This beam closes the front of a machine's deck frame and carries the operator's console. We need 40 a year. Datum: mid-length, front face, top face; x right, y rearward, z up.

- It joins two steel side beams with inner faces at x = ±475 and tops at z = 0.
- A guard sill stands on top, held by M5 screws at x = ±200 and ±400, y = 15.
- The console floor hangs below on M5 screws at x = 0 and ±200, y = 20.
- A bellows and an apron fix to the rear face with M4 screws at x = ±100 and ±400, z = -15.
- Five steel console brackets and two end plates join the front face, two tray walls the underside.

Keep within y = 60 and z = -60. An operator may lean on the console with 500 N, 60 mm in front of the beam. Dry room with glass dust.

The lean both bends and twists the beam, so I want a closed section. A 50 x 50 steel tube with 5 mm walls, 950 long, fits the room.

With 500 N at mid-span and free ends, the moment is 500 x 950 / 4 = 119 N m. On a section modulus of about 11,300 mm³ that is 10.5 MPa, and the beam sags about 0.15 mm. The load acts 85 mm from the tube's axis, which adds 43 N m of twist and only about 2 MPa of shear.

The wall is set by the threads. At 5 mm it gives an M5 screw six turns, so every screw goes straight into the tube without nuts that nobody could reach. S235 welds readily to the side beams and brackets. The tube is sawn, then drilled and tapped in a jig, and powder-coated with the welded frame, threads masked.

The model, in build123d:

```python
"""Front beam. The origin is the tube's centre, 25 behind the front face and 25 below the top face."""

from build123d import *

X, Y, Z = Vector(1, 0, 0), Vector(0, 1, 0), Vector(0, 0, 1)
DOWN = (Align.CENTER, Align.CENTER, Align.MAX)
HALF_W = 525
DECK = 815
SIDE_BEAM, END_BEAM, BAND_WALL, BAND_R = (50, 150), 50, 5, 7.5
BEAM_IN = HALF_W - SIDE_BEAM[0]
BRIDGE_SCREWS_X = (-200, 0, 200)
APRON_SCREWS = 800
BELLOWS_SCREWS = 200
BELLOWS_SCREW_Z = 800
PROFILE = 30
SILL_BOLTS_X = (-400, -200, 200, 400)


def at(origin, z=Z, x=None):
    """A place: its origin, and where its z and x point."""
    return Plane(Vector(origin), x_dir=x or (X if abs(Vector(z).X) < 0.5 else None), z_dir=z).location


def grid(a, b, z=0, centres=((0, 0),)):
    """The corners of a rectangle a x b about each centre; a pair, if a or b is 0."""
    return [(cx + x, cy + y, z) for cx, cy in centres for x in sorted({-a / 2, a / 2}) for y in sorted({-b / 2, b / 2})]


def holes(points, way, d, depth):
    """Holes into a face that looks along way."""
    with Locations(*[at(p, way) for p in points]):
        Cylinder(d / 2, depth, align=DOWN, mode=Mode.SUBTRACT)


def rect(w, h, r=0, centres=((0, 0),), plane=Plane.XY):
    with BuildSketch(plane) as sketch:
        with Locations(*[c[:2] for c in centres]):
            RectangleRounded(w, h, r) if r else Rectangle(w, h)
    return sketch.sketch


def box_tube(w, h, wall, r, length, plane):
    extrude(rect(w, h, r, plane=plane), length / 2, both=True)
    extrude(rect(w - 2 * wall, h - 2 * wall, r - wall, plane=plane), length / 2, both=True, mode=Mode.SUBTRACT)


with BuildPart() as beam:
    box_tube(END_BEAM, END_BEAM, BAND_WALL, BAND_R, 2 * BEAM_IN, Plane.YZ)
    holes([(x, (PROFILE - END_BEAM) / 2, END_BEAM / 2) for x in SILL_BOLTS_X], Z, 5, BAND_WALL)
    holes([(x, -5, -END_BEAM / 2) for x in BRIDGE_SCREWS_X], -Z, 5, BAND_WALL)
    for span in (BELLOWS_SCREWS, APRON_SCREWS):
        holes(grid(span, 0, BELLOWS_SCREW_Z - DECK + END_BEAM / 2, [(0, END_BEAM / 2)]), Y, 4, BAND_WALL)

result = beam.part
```
